- Job: passes the motor's torque to the hollow input sleeve of a robot's base reducer.
- Datum: the sleeve's top face, height 0, on the common axis.
- Sleeve: 130 mm across, a pilot of 71.96 mm that rises 5 mm, six M6 threads on a 114 mm circle.
- Pinion: module 2, 26 teeth, 105 mm off the axis, toothed from −1.5 to +19 mm.
- A ball bearing 80 × 100 × 10 steadies the gear; its lower face lies at 22 mm.
- A fixed tube of 60 mm passes through the middle.
- Room: 168 mm across up to 21 mm, and a seal above 34 mm.
- Peak torque 65 N m, both ways, at up to 980 rpm, in grease.
- Needed: 400 a year.

The centre distance fixes the tooth count: 2 × 105/2 − 26 = 79. The tips then stand at 162 mm, inside the 168 mm room.

Peak load on a tooth is 65/0.079 = 820 N. Over a 13 mm face that is only some 75 MPa at the root, so wear decides. I take 16MnCr5, turn and hob it, case-harden it, and grind the bore and the bearing seat. The face could be wider for the pinion, but M6 heads on top of it end at 19 mm, under a roof at 21.

Above the teeth an 86 mm shoulder carries the bearing at 22 mm, and the seat over it is 80.012 mm for a light press. The 72 mm bore centres on the sleeve's pilot and clears the tube by 6 mm all round. The six screw holes leave 16 mm of rim under the teeth.

The part in CadQuery (millimetres):

```python
"""Centre gear. Heights here count from the floor under the robot: the sleeve's top face, 0 in the brief, lies at z = 161."""

import math
import cadquery as cq

CLEAR = {3: 3.4, 4: 4.5, 5: 5.5, 6: 6.6, 8: 9, 10: 11, 12: 13.5, 14: 15.5}  # clearance holes
LIGHT_PRESS = 0.012
LEAD = 0.5  # lead-in chamfer


def polar(radius, angle):
    return radius * math.cos(math.radians(angle)), radius * math.sin(math.radians(angle))


def tooth_angle(module, teeth, radius, backlash):
    """Half the angle that an involute tooth of 20 degrees fills at a radius."""
    pitch, base = module * teeth / 2, module * teeth / 2 * math.cos(math.radians(20))
    involute = lambda r: math.tan(math.acos(min(base / r, 1))) - math.acos(min(base / r, 1))
    return math.degrees((math.pi * module / 2 - backlash) / (2 * pitch) + involute(pitch) - involute(radius))


def tooth_gaps(module, teeth, backlash, face):
    """The gaps of a spur gear, cut through its face width; a tooth points along x."""
    pitch = module * teeth / 2
    low, high = pitch - 1.25 * module, pitch + 1.2 * module
    radii = [low, (2 * low + high) / 3, high]
    one = [polar(r, tooth_angle(module, teeth, r, backlash)) for r in radii]
    two = [polar(r, 360 / teeth - tooth_angle(module, teeth, r, backlash)) for r in radii]
    gap = (
        cq.Workplane("XY", origin=(0, 0, face[0] - 0.5))
        .moveTo(*one[0])
        .threePointArc(one[1], one[2])
        .lineTo(*two[2])
        .threePointArc(two[1], two[0])
        .close()
        .extrude(face[1] - face[0] + 1)
    )
    gaps = [gap.val().rotate((0, 0, 0), (0, 0, 1), 360 * k / teeth) for k in range(teeth)]
    return cq.Workplane(obj=cq.Compound.makeCompound(gaps))


J1_GEAR_BEARING_BORE = 80  # thin section ball bearing 6816, 80 x 100 x 10, 12.7 kN
J1_BEARING = 183
J1_MODULE = 2
J1_TEETH = 79
BACKLASH = 0.04  # times the module, on each gear of J1's first stage
CENTRE_GEAR_FACE, CENTRE_GEAR_PILOT = (161, 174), 72
CENTRE_GEAR_SCREWS = (114, 6)  # pitch circle, count

# gear blank, shoulder and bearing seat
part = (
    cq.Workplane("XY", origin=(0, 0, CENTRE_GEAR_FACE[0]))
    .circle(J1_MODULE * (J1_TEETH + 2) / 2)
    .extrude(CENTRE_GEAR_FACE[1] - CENTRE_GEAR_FACE[0])
    .edges("%CIRCLE")
    .chamfer(LEAD)
    .faces(">Z")
    .workplane()
    .circle(86 / 2)
    .extrude(J1_BEARING - CENTRE_GEAR_FACE[1])
    .faces(">Z")
    .edges()
    .chamfer(LEAD)
    .faces(">Z")
    .workplane()
    .circle((J1_GEAR_BEARING_BORE + LIGHT_PRESS) / 2)
    .extrude(9.5)
    .faces(">Z")
    .edges()
    .chamfer(LEAD)
)

# bore
part = (
    part.faces(">Z")
    .workplane()
    .hole(CENTRE_GEAR_PILOT)
    .edges("%CIRCLE")
    .edges(cq.selectors.RadiusNthSelector(0))
    .chamfer(LEAD)
)

# teeth
part = part.cut(tooth_gaps(J1_MODULE, J1_TEETH, BACKLASH * J1_MODULE, CENTRE_GEAR_FACE))

# screw holes
screws = (
    cq.Workplane("XY", origin=(0, 0, CENTRE_GEAR_FACE[0]))
    .polarArray(CENTRE_GEAR_SCREWS[0] / 2, 0, 360, CENTRE_GEAR_SCREWS[1])
    .circle(CLEAR[6] / 2)
    .extrude(CENTRE_GEAR_FACE[1] - CENTRE_GEAR_FACE[0])
)

result = part.cut(screws)
```
